- Floor plate of a 40 kg indoor patrol robot; all else mounts on it. 40 a year.
- Datum: plate centre, underside 29 mm above the floor. Positions are x/y, y rearward.
- Covers around it: 386 x 486 inside, corners R43. M4 screws 22 above the underside, at y ±98 (sides) and x ±88 (ends).
- Casters at ±128/±175, trail 23, sweep 98 mm circles through it. Their steel bridges, welded to the plate, measure 114 along y, with 16 x 4 tabs.
- Wheels (x 140 to 180, y ±75) reach down through it. The 60 mm gearboxes inboard sink to 2 mm above its top when a wheel hangs.
- Hinge brackets: M6 at ±144.1/−86 and ±94.1/−110; 4 mm pins at ±144.1/−110 and ±94.1/−86.
- Spring rods, M5, ±114/−50, 230 N upward.
- Posts, 8 mm pilots: ±90/−66, ±125/98.
- Batteries, 150 wide, slide out endways; M4 at ±90/±127, ±62/±219.5.
- Corner sensors look out and down along the 45° diagonals from ±150/±200, and need a clear way 16 wide; M3 pairs 32 apart, 28 out.

Nearly every neighbour is a hole at a fixed place, so one laser-cut sheet gives them all from one datum. It is 4 mm steel S235, bent, welded to the bridges and then powder coated. That thickness takes M4 threads directly, over five turns deep. The pin holes are cut small and reamed to 4.05 mm. They and the threads are masked from the powder: 0.06 mm on each wall would close a pin hole to 3.93 mm, too tight for a 4 mm pin.

Eight short flanges, 28 mm high, carry the cover screws. Cuts beside each one free its bend. Those of the side flanges run out into the wheel notches: if they were 4 mm wide there, as they are elsewhere, they would stop 1 mm short and leave four slivers, 1 mm wide and 11.5 long, which the laser would burn away or leave as sharp spikes. The end flanges are 18 wide and leave 158 mm between them for the 150 mm battery.

Holes of 104 mm leave 3 mm round the casters' sweep, with notches for the bridge tabs. The side notches run in to x = 126 for the wheels, with a narrower step to x = 84 under the gearboxes, as welding may warp the plate and use up their 2 mm.

That leaves a neck 168 mm wide, the weakest section. If the casters alone carried the robot and all its weight sat in the middle, 196 N at 198 mm would give 196 × 198 / 448 = 87 MPa, well under the steel's 235.

The model, in CadQuery:

```python
"""Chassis tray."""

import math
import cadquery as cq

BASE_W, BASE_L, BASE_R = 390, 490, 45
FLOOR_GAP = 29
SHEET = 2
TRAY_T, TRAY_GAP, FLANGE_H, FLANGE_HOLE_Z = 4, 0.5, 28, 51
SIDE_FLANGE_Y, SIDE_FLANGE_W, END_FLANGE_W = 98, 36, 18
NOTCH_X, NOTCH_L, GEARBOX_NOTCH_X, GEARBOX_NOTCH_L = 126, 150, 84, 36  # the wheels reach through these; a hanging wheel's gearbox sinks to just above its step
BAND_SCREW_X = 88
CASTER_X = 128
CASTER_Y = 175
CASTER_HOLE = 104
BRIDGE_L = 114
BRIDGE_TAB = 16
TAB_PLAY = 0.4
POST_HOLE = 8.3
FRONT_POST, REAR_POST = (90, -66), (125, 98)
BATTERY_L = 172
BATTERY_Y = 121
BATTERY_FOOT = 20
BATTERY_STOP_SCREWS = 124
STRAP_Y = 127
STRAP_SCREWS = 180
DROP_SCREWS = 32
DROP_SCREW_OUT = 28
DROP_NOTCH = 16
PIVOT_Y = -98
SPRING_X = 114
SPRING_Y = -50
ARM_X = 136
PIVOT_L = 50
BUSH_FLANGE = 1
CLEVIS_CHEEK = 14
CLEVIS_PITCH = 24
DOWEL_SLIP = 4.05
CLEAR = {3: 3.4, 4: 4.5, 5: 5.5, 6: 6.6, 8: 9}  # ISO 273 clearance holes
INNER_W, INNER_L = BASE_W - 2 * SHEET, BASE_L - 2 * SHEET
CLEVIS_L = CLEVIS_CHEEK + PIVOT_L
CLEVIS_X = ARM_X + BUSH_FLANGE + 0.1 + CLEVIS_CHEEK
BATTERY_STOP_Y = BATTERY_Y + (BATTERY_L + 1) / 2
POSTS = [(side * x, y) for x, y in (FRONT_POST, REAR_POST) for side in (-1, 1)]


def grid(dx, dy, x=0, y=0):
    """The corners of a rectangle about x, y; two points if it has no width or no length."""
    return sorted({(x + i * dx / 2, y + j * dy / 2) for i in (-1, 1) for j in (-1, 1)})


def rounded(w, l, r):
    """A plate as thick as the tray, with rounded corners."""
    return cq.Workplane("XY").box(w, l, TRAY_T, centered=(True, True, False)).edges("|Z").fillet(r)


def flange(plane, edge, width):
    """A flange bent up from the floor, with its outer face at edge."""
    t = TRAY_T
    return (
        cq.Workplane(plane)
        .moveTo(edge - 4.5 * t, 0)
        .lineTo(edge - 2 * t, 0)
        .tangentArcPoint((2 * t, 2 * t))
        .lineTo(edge, FLANGE_H)
        .lineTo(edge - t, FLANGE_H)
        .lineTo(edge - t, 2 * t)
        .tangentArcPoint((-t, -t))
        .lineTo(edge - 4.5 * t, t)
        .close()
        .extrude(width / 2, both=True)
    )


CASTERS = grid(2 * CASTER_X, 2 * CASTER_Y)
CORNERS = [
    cq.Location((x, y, 0), (0, 0, 1), math.degrees(math.atan2(y / abs(y), x / abs(x))))
    for x, y in grid(BASE_W - 2 * BASE_R, BASE_L - 2 * BASE_R)
]  # x runs out along the diagonal
DROP_HOLES = [
    (corner * cq.Location((x, y, 0))).toTuple()[0][:2]
    for corner in CORNERS
    for x, y in grid(0, DROP_SCREWS, DROP_SCREW_OUT)
]
BATTERY_STOP_HOLES = grid(BATTERY_STOP_SCREWS, 2 * (BATTERY_STOP_Y + 0.6 * BATTERY_FOOT))
STRAP_HOLES = grid(STRAP_SCREWS, 2 * STRAP_Y)
CLEVIS_SCREWS = [(CLEVIS_PITCH / 2, CLEVIS_CHEEK / 2), (-CLEVIS_PITCH / 2, CLEVIS_L - CLEVIS_CHEEK / 2)]  # behind the pivot, along it
CLEVIS_DOWELS = [(-x, z) for x, z in CLEVIS_SCREWS]


def clevis_holes(places):
    return [(side * (CLEVIS_X - z), PIVOT_Y + x) for side in (-1, 1) for x, z in places]


t = TRAY_T
tray = (
    rounded(INNER_W - 2 * TRAY_GAP, INNER_L - 2 * TRAY_GAP, BASE_R - SHEET - TRAY_GAP)  # backs the bands and skirts
    .pushPoints(grid(2 * BAND_SCREW_X, INNER_L))  # bend reliefs
    .rect(END_FLANGE_W + 2 * t, 6 * t)
    .cutBlind(t)
    .pushPoints(grid(INNER_W, 0))  # one cut for both side flanges, through the wheel notch, so that no sliver stays between
    .rect(6 * t, 2 * SIDE_FLANGE_Y + SIDE_FLANGE_W + 2 * t)
    .cutBlind(t)
)
for x, length in ((NOTCH_X, NOTCH_L), (GEARBOX_NOTCH_X, GEARBOX_NOTCH_L)):
    for px, py in grid(2 * x + BASE_W, 0):
        tray = tray.cut(rounded(BASE_W, length, 6).translate((px, py, 0)))
tray = (
    tray.pushPoints(CASTERS)
    .circle(CASTER_HOLE / 2)
    .cutBlind(t)
    .pushPoints(CASTERS)  # notches for the bridge's tabs
    .rect(BRIDGE_TAB + TAB_PLAY, BRIDGE_L + TAB_PLAY)
    .cutBlind(t)
)
drop_notch = rounded(BASE_R, DROP_NOTCH, 2).translate((DROP_SCREW_OUT + BASE_R / 2, 0, 0))
for corner in CORNERS:  # the drop sensors look through these
    tray = tray.cut(cq.Workplane(obj=drop_notch.val().moved(corner)))

side_flange = flange("XZ", INNER_W / 2, SIDE_FLANGE_W)
end_flange = flange("YZ", INNER_L / 2, END_FLANGE_W)
for turn in (0, 180):
    for at in (-SIDE_FLANGE_Y, SIDE_FLANGE_Y):
        tray = tray.union(side_flange.translate((0, at, 0)).rotate((0, 0, 0), (0, 0, 1), turn))
    for at in (-BAND_SCREW_X, BAND_SCREW_X):  # a battery slides out between them
        tray = tray.union(end_flange.translate((at, 0, 0)).rotate((0, 0, 0), (0, 0, 1), turn))

for d, places in (
    (CLEAR[5], grid(2 * SPRING_X, 0, 0, SPRING_Y)),
    (POST_HOLE, POSTS),
    (CLEAR[6], clevis_holes(CLEVIS_SCREWS)),
    (DOWEL_SLIP, clevis_holes(CLEVIS_DOWELS)),
    (4, STRAP_HOLES + BATTERY_STOP_HOLES),
    (3, DROP_HOLES),
):
    tray = tray.pushPoints(places).circle(d / 2).cutBlind(t)

skirt_screws = (
    cq.Workplane("YZ")
    .pushPoints(grid(2 * SIDE_FLANGE_Y, 0, 0, FLANGE_HOLE_Z - FLOOR_GAP))
    .circle(2)
    .extrude(BASE_W, both=True)
)
band_screws = (
    cq.Workplane("XZ")
    .pushPoints(grid(2 * BAND_SCREW_X, 0, 0, FLANGE_HOLE_Z - FLOOR_GAP))
    .circle(2)
    .extrude(BASE_L, both=True)
)
result = tray.cut(skirt_screws).cut(band_screws)
```
